- Ends the process gas header of a valve manifold and turns the gas up into the last of eight branches.
- Datum: the crossing of the header's level axis and the branch's upright axis.
- Header tube: 19.05 outside, wall 1.6. Its end face stands 20 to the left of the datum.
- Branch gland: 9.53 outside, bore 7.7. Its end face stands 20 above the datum.
- Both joints are orbital butt welds. The weld head needs at least 6.5 of clear round stub at tube size.
- The mounting panel's face is 35 behind the axes.
- Gas: silane, phosphine or NF3 at up to 10 bar, flushed out with nitrogen before service. Gas must not linger in dead pockets.
- Helium leakage to the outside: 1e-9 atm cc/s at most.
- 5 to 40 C, in an exhausted cabinet. One per manifold, 200 a year.

Two drillings that meet in a solid block turn the gas and reduce the line in one piece, with only the two welds that the neighbours need anyway. It is cut from 316L flat bar, which welds to the tubes and has no casting pores to prove tight. The stubs are turned and drilled from each end, and the piece is electropolished.

- **Block:** a 25 mm cube. It leaves 4.6 of wall beside the 15.75 bore, and 7.5 of clear stub at each end for the weld head.
- **Stubs:** 19.05 and 9.53 outside, bored 15.75 and 7.7 to match the weld partners. At 10 bar the larger one bears 5 MPa (1 x 7.9 / 1.65).
- **End of the header bore:** it runs 1.5 past the branch's axis, plus the drill's point. Only 2.4 of pocket lies beyond the branch bore. A tee with its third end capped would leave 16, which flushes slowly.

The model, in build123d:

```python
"""Header elbow, about the datum: z runs to the right along the header, which comes in from -z, and x points up the branch."""

from collections import namedtuple
from build123d import *

SLIP = 0.1
Seal = namedtuple("Seal", "tube bore bead thread pitch nose mouth neck flats nut retainer gasket_bore")
HALF = Seal(tube=12.7, bore=10.2, bead=14.5, thread=22.23, pitch=1.814, nose=19.4,
            mouth=14.2, neck=15.3, flats=27, nut=22.4, retainer=20.1, gasket_bore=11.2)
MAIN = Seal(tube=19.05, bore=15.75, bead=22, thread=31.75, pitch=1.411, nose=28.5,
            mouth=19, neck=22.3, flats=38.1, nut=28.4, retainer=29, gasket_bore=16.8)
STICK_LINE = HALF._replace(tube=9.53, bore=7.7)  # the branches are 3/8 tube with 1/2 face seals
Tee = namedtuple("Tee", "block reach")
HEADER_TEE = Tee(25, 20)
ELBOW_CROSSING = 1.5  # how far an elbow's run is drilled past its branch's axis
UP = (Align.CENTER, Align.CENTER, Align.MIN)
RIGHT, REAR, ABOVE = Vector(1, 0, 0), Vector(0, 1, 0), Vector(0, 0, 1)
BELOW = -ABOVE


def at(origin, z=ABOVE, x=None):
    """A place with its z axis along z and its x axis along x."""
    if x is None:
        x = REAR if abs(Vector(z).X) > 0.9 else RIGHT
    return Location(Plane(origin, x_dir=x, z_dir=z))


def outline(*corners, plane=Plane.XZ):
    with BuildSketch(plane) as sketch:
        Polygon(*corners, align=None)
    return sketch.sketch


def drilled(d, depth):
    """The room that a drill leaves from z = 0 down, with its point."""
    with BuildPart() as hole:
        revolve(outline((0, 0), (d / 2, 0), (d / 2, -depth), (0, -depth - 0.3 * d)), Axis.Z)
    return hole.part


def branch_bore(run, branch):
    return min(branch.bore, run.bore - SLIP)


size = HEADER_TEE
run = MAIN
branch = STICK_LINE
through = False

with BuildPart() as fitting:
    Box(size.block, size.block, size.block)
    ends = [(BELOW, run), (RIGHT, branch)] + [(ABOVE, run)] * through
    for way, seal in ends:
        with Locations(at((0, 0, 0), way)):
            Cylinder(seal.tube / 2, size.reach, align=UP)
    with Locations(at(BELOW * size.reach, BELOW)):
        add(drilled(run.bore, 2 * size.reach if through else size.reach + ELBOW_CROSSING), mode=Mode.SUBTRACT)
    with Locations(at(RIGHT * size.reach, RIGHT)):
        add(drilled(branch_bore(run, branch), size.reach), mode=Mode.SUBTRACT)

result = fitting.part
```
